At the foot of a small electric cylinder this part joins the leg to a universal joint. Its datum is the axis of a 6 mm cross pin, held by a head and a clip 24 mm apart. The pin passes an eye that is 14 mm wide over its bush flanges and sweeps a radius of 10.8 mm; the eye's shank runs square to the pin into a joint block, whose round nose, 33 mm in diameter, begins 20 mm from the pin's axis and whose wider body begins at 25 mm. Parked, the leg leans 29 degrees from square to the shank, away from the block; from there it rocks 36 degrees toward the block and 32 away. Toward the leg, four posts of 6 mm diameter have their shoulders 28 mm from the pin's axis, 24 mm to each side along the pin and 11 mm across it. M4 studs go on 12 mm from those shoulders and take nuts. Peak thrust is 1,350 N, both ways. Dry workshop; 120 a year.

The fork carries thrust from one pin out to four posts, so it is two ears under a plate, milled in one piece from 6061-T6 and anodised black.

The gap is 14.2 mm, 0.1 mm clear of each bush flange, which leaves ears 4.9 mm thick in the 24 mm width. Each presses on the pin with 675 / (6 x 4.9) = 23 MPa. Their ends are rounded to 8 mm radius round the pin. The gap's floor lies 16 mm from the axis, about 5 mm clear of the eye's sweep.

The plate is 60 x 42 mm and 6 mm thick. Beside the ears it bends under 675 N at 12 mm: 8,100 / 252 mm³ = 32 MPa over its full width, and 84 if only the ears' 16 mm of width carried it. Six millimetres also leave 6 mm of stud for the nut. With the leg rocked fully toward the block, 7.3 degrees past square, the plate's edge passes 2.7 mm outside the nose and reaches 28 sin 7.3° + 21 cos 7.3° = 24.4 mm along the shank, 0.6 mm short of the block's body, so the plate can't grow that way.

The post holes are 4.2 mm: enough play for four studs to enter, yet small enough for the 6 mm shoulders to bear. Both ears are reamed in one pass, so the pin runs true.

CAD program (FreeCAD, mm):

```python
"""Upper foot fork."""

import FreeCAD as App
import Part
from FreeCAD import Vector

SIDE_PLAY = 0.1  # each side of an eye in its fork
POST_PLAY = 0.2  # round a post's stud, which leaves its shoulder room to bear
BUSH_FLANGE = 1

# eye, pin and forks
eye_w = 12
pin_d = 6
fork_w, ear_r, throat, plate_z, plate_t = 24, 8, 16, 22, 6

# posts, 40 frame motor and housing
posts = [(x, y) for x in (-24, 24) for y in (-11, 11)]
post_thread = 4
housing_l, housing_w, plate_corner = 56, 42, 8

gap = eye_w + 2 * (BUSH_FLANGE + SIDE_PLAY)
post_z = plate_z + plate_t


def ears(back):
    """The two ears of a fork round the pin on X, reaching to z = back."""
    x = -fork_w / 2
    a, b = Vector(x, -ear_r, 0), Vector(x, ear_r, 0)
    c, d = Vector(x, ear_r, back), Vector(x, -ear_r, back)
    side = Part.Wire([
        Part.Arc(a, Vector(x, 0, -ear_r), b).toShape(),
        Part.LineSegment(b, c).toShape(),
        Part.LineSegment(c, d).toShape(),
        Part.LineSegment(d, a).toShape(),
    ])
    return Part.Face(side).extrude(Vector(fork_w, 0, 0))


def pin_bore(fork, size=0.3):
    x_dir = Vector(1, 0, 0)
    bore = Part.makeCylinder(pin_d / 2, fork_w, Vector(-fork_w / 2, 0, 0), x_dir)
    lead_in = Part.makeCone(pin_d / 2, pin_d / 2 + size, size, Vector(fork_w / 2 - size, 0, 0), x_dir)
    return fork.cut(bore).cut(lead_in)


def foot_fork():
    fork = ears(plate_z)
    fork = fork.cut(Part.makeBox(gap, 3 * ear_r, throat + 2 * ear_r,
                                 Vector(-gap / 2, -1.5 * ear_r, -2 * ear_r)))
    fork = pin_bore(fork)

    plate_l = housing_l + 4
    plate = Part.makeBox(plate_l, housing_w, plate_t, Vector(-plate_l / 2, -housing_w / 2, plate_z))
    corners = [e for e in plate.Edges if e.BoundBox.ZLength > plate_t / 2]
    plate = plate.makeFillet(plate_corner, corners)
    fork = fork.fuse(plate).removeSplitter()

    for x, y in posts:
        fork = fork.cut(Part.makeCylinder((post_thread + POST_PLAY) / 2, plate_t, Vector(x, y, post_z - plate_t)))
    return fork


result = foot_fork()
Part.show(result)
```
